- Closes the open end of a winch drum and carries that end in a bearing.
- Datum: the drum's end face, z outwards.
- Drum: 44 mm outside, 28 H7 recess 8.5 mm deep, eight M2.5 threads 5 mm deep on a 34 mm circle.
- Bearing: 6 × 13 × 5 mm, from z = 7 to 12 when its flange touches the arm, whose inner face is at z = 8. Its outer ring slides in the arm's 13 H7 hole. Its inner ring is 8.2 mm outside, and its flange is 15 mm across.
- The drum should keep about 0.3 mm of end play.
- Load: up to 100 N across the bearing when the robot lands; the drum turns at up to 160 rpm.
- Yearly need: eight. Indoor use, no washing.

This is a disc with a shaft end, and the two must run true, so it is turned in one piece from 6061 bar. A separate steel stub would add a fit and gain little: 100 N acting 2.5 mm from the shoulder bends the journal with 250 N·mm, about 13 MPa even with its 3.5 mm through bore.

A 27.98 mm spigot, 1.5 mm long, centres the cover in the drum. The disc is 4 mm thick and matches the drum's 44 mm. It repeats all eight holes, of which three take screws.

The boss is 8 mm across, just under the inner ring's 8.2, so it can never rub on the fixed ring. It stops at z = 6.7, and the bearing is pressed home against it, so that the flange stands 0.3 mm short of the arm: that is the end play. The journal is turned to 6.005 mm and Ra 0.8 for a light press fit, and the bearing goes on before the cover meets the drum.

The part in OpenSCAD (millimetres):

```openscad
// Drum cover. The drum's end face, the brief's z = 0, lies at z = 13 here.

$fn = 96;
eps = 0.01;

M25_CLEAR = 2.9;
WINCH_HALF = 25;
DRUM_D = 44;
DRUM_TO = 13;
DRUM_HOLLOW = 28;
DRUM_HOLES = 8;
DRUM_HOLE_R = 17;
COVER_T = 4;
COVER_BORE = 3.5;
COVER_PILOT = 1.5;
COVER_BOSS = 8;
END_PLAY = 0.3;
ARM_BEARING = [6, 13, 5, 8.2];
SLIP = 0.02;
PRESS = 0.01;  // the journal is half of this larger than the bearing's bore

COVER_TO = DRUM_TO + COVER_T;
COVER_SHOULDER = WINCH_HALF - ARM_BEARING[2] - END_PLAY;
JOURNAL = ARM_BEARING[0] + PRESS / 2;

// Corners as [diameter, z], from the journal's tip round to the bore
COVER_OUTSIDE = [
    [JOURNAL - 0.6, WINCH_HALF],
    [JOURNAL, WINCH_HALF - 0.3],
    [JOURNAL, COVER_SHOULDER],
    [COVER_BOSS, COVER_SHOULDER],
    [COVER_BOSS, COVER_TO],
    [DRUM_D - 1, COVER_TO],
    [DRUM_D, COVER_TO - 0.5]
];
COVER_INSIDE = [
    [DRUM_D, DRUM_TO],
    [DRUM_HOLLOW - SLIP, DRUM_TO],
    [DRUM_HOLLOW - SLIP, DRUM_TO - COVER_PILOT + 0.3],
    [DRUM_HOLLOW - 0.6, DRUM_TO - COVER_PILOT],
    [COVER_BORE, DRUM_TO - COVER_PILOT],
    [COVER_BORE, WINCH_HALF]
];

// Outline for a revolve about z, from [diameter, z] corners.
module half_section(steps) {
    polygon([for (p = steps) [p[0] / 2, p[1]]]);
}

module cover() {
    difference() {
        rotate_extrude()
            half_section(concat(COVER_OUTSIDE, COVER_INSIDE));

        for (k = [0 : DRUM_HOLES - 1])
            rotate([0, 0, k * 360 / DRUM_HOLES])
                translate([DRUM_HOLE_R, 0, DRUM_TO - eps])
                    cylinder(d = M25_CLEAR, h = COVER_T + 2 * eps);
    }
}

cover();
```
